Four sprung pads press a bag down in a robot's gripper. Each pad hangs on a 30 mm stem that slides up and down in this guide; 800 are needed a year.

Heights are from the top face of the bar that carries the guide.

- Bar: 30 mm thick, bore 42.1 mm, with an M8 set screw from the side.
- The stem's upper shoulder moves between −100 and −50 mm. A spring 26 mm across pushes on it from above.
- A cap with a 34 mm press spigot, 15 mm long, closes the top. Its underside, at +37 mm, is the spring's seat.
- Two plain bushes, 34 mm outside and 30 long, guide the stem, and a wiper 38 × 4 mm keeps out dust.
- The bag may push the pad sideways with 100 N, 358 mm below the datum.

The spring, the bushes and the wiper all sit inside, so I make the guide a plain tube, 42 mm outside to suit the bar and 222 mm long.

The bushes go at the lower end, nearest the side load, one above the other with the wiper below them. Their top is at −106 mm, so the stem's shoulder, never lower than −100, doesn't drop into them. Above, the 32 mm bore clears both stem and spring. The top is opened to 34 mm over 16 mm for the cap.

Sideways, 100 N bends the tube below the bar with about 33 N m. On a section of 42 by 32 mm that is 7 MPa, so aluminium is ample and keeps the gripper light. The wall is thinnest at the wiper, 2 mm.

Drawn 6061 tube has the outside already, if it is ordered with 42 mm as the upper limit: at ordinary tolerance it can be over 42.1 mm, and won't enter the bar. It is faced and bored in steps.

The part in FreeCAD (millimetres):

```python
"""Stem tube. Z points up; Z = 0 lies 40 mm above the top face of the bar, so heights from that face are Z + 40."""

import FreeCAD as App
import Part
from FreeCAD import Vector

STEM_TUBE_D = 42
STEM_TUBE_BORE = 32
STEM_TUBE_Z = (-210, 12)
STEM_BUSH = (34, 30)
STEM_WIPER = (38, 4)
STEM_BUSHES = [STEM_TUBE_Z[0] + STEM_WIPER[1] + k * STEM_BUSH[1] for k in (1, 0)]

edge = 0.5
bottom, top = STEM_TUBE_Z
wiper_top = STEM_BUSHES[1]
bush_top = STEM_BUSHES[0] + STEM_BUSH[1]
bore_top = top - 16
tube_r = STEM_TUBE_D / 2
wiper_r = STEM_WIPER[0] / 2
bush_r = STEM_BUSH[0] / 2
bore_r = STEM_TUBE_BORE / 2
mouth_r = 34 / 2

outer = [
    (tube_r - edge, bottom),
    (tube_r, bottom + edge),
    (tube_r, top - edge),
    (tube_r - edge, top),
]
inner = [
    (wiper_r + edge, bottom),
    (wiper_r, bottom + edge),
    (wiper_r, wiper_top),
    (bush_r + edge, wiper_top),
    (bush_r, wiper_top + edge),
    (bush_r, bush_top),
    (bore_r + edge, bush_top),
    (bore_r, bush_top + edge),
    (bore_r, bore_top - edge),
    (bore_r + edge, bore_top),
    (mouth_r, bore_top),
    (mouth_r, top - edge),
    (mouth_r + edge, top),
]

profile = outer + inner[::-1]
points = [Vector(r, 0, z) for r, z in profile + profile[:1]]
section = Part.Face(Part.makePolygon(points))

result = section.revolve(Vector(0, 0, 0), Vector(0, 0, 1), 360)
Part.show(result)
```
